A pool cleaner must sink gently and stay upright, so each of these parts has to give about 11 N of lift in water, as high in the machine as it can. Heights are from the floor, and y from the body's middle. The part lies lengthwise between two walls at least 321 mm apart, in a space from y = 85 to 146 mm. A filter bag reaches up to 131 mm below it. The hood above comes down to 212 mm at y = 86, 202 mm at y = 120 and 187 mm at y = 145. A soft foam tape, 3 mm thick, is stuck inside the hood along each of the two walls, and overhangs the last 2 mm of the part. A 4.2 mm screw through each wall, at y = 105 and height 150, reaches 22 mm into the part's end and holds it. The water is chlorinated and up to 4 m deep. The yearly need is 12,000.

The lift has to come from volume in an awkward space, so I fill the space with one constant section. Closed-cell XPS foam of 35 kg/m³ takes up little water and can be bought as an extruded profile, then sawn to length; no mould is needed.

The section has five corners: a flat base at 136 mm, and a top that steps down from 208 to 183 mm to follow the hood. That leaves about 4 mm of height under the hood, but only 0.5 to 2 mm under the tape at the ends, and 5 mm over the bag. Its area is 36.3 cm², and at 320 mm long the block holds 1.16 litres. Less its own 41 g, it lifts 11 N.

A 4 mm hole runs right through at the screws' position. The 4.2 mm screws enter it tightly from both ends, so the block does not rattle. Only friction keeps it from turning about them, but the hood and the frame would stop it after a few millimetres. The length leaves at least half a millimetre at each wall.

The part in build123d (millimetres):

```python
"""Trim float. Closed-cell foam; its origin lies at mid-length on the hole that the two screws (PEGS) enter, at y = 105 and height 150 in the machine. Here x is the machine's y, y points up and z runs along the block."""

from build123d import *

SIGNS = (1, -1)
PEGS = [(s * 105, 150) for s in SIGNS]
FLOAT_L, FLOAT_SECTION = 320, [(86, 136), (145, 136), (145, 183), (120, 198), (86, 208)]  # four of these floats leave the whole cleaner about 11 N of weight in water

with BuildPart() as block:
    with BuildSketch():
        Polygon(*[(y - PEGS[0][0], z - PEGS[0][1]) for y, z in FLOAT_SECTION], align=None)
        Circle(2, mode=Mode.SUBTRACT)
    extrude(amount=FLOAT_L / 2, both=True)

result = block.part
```
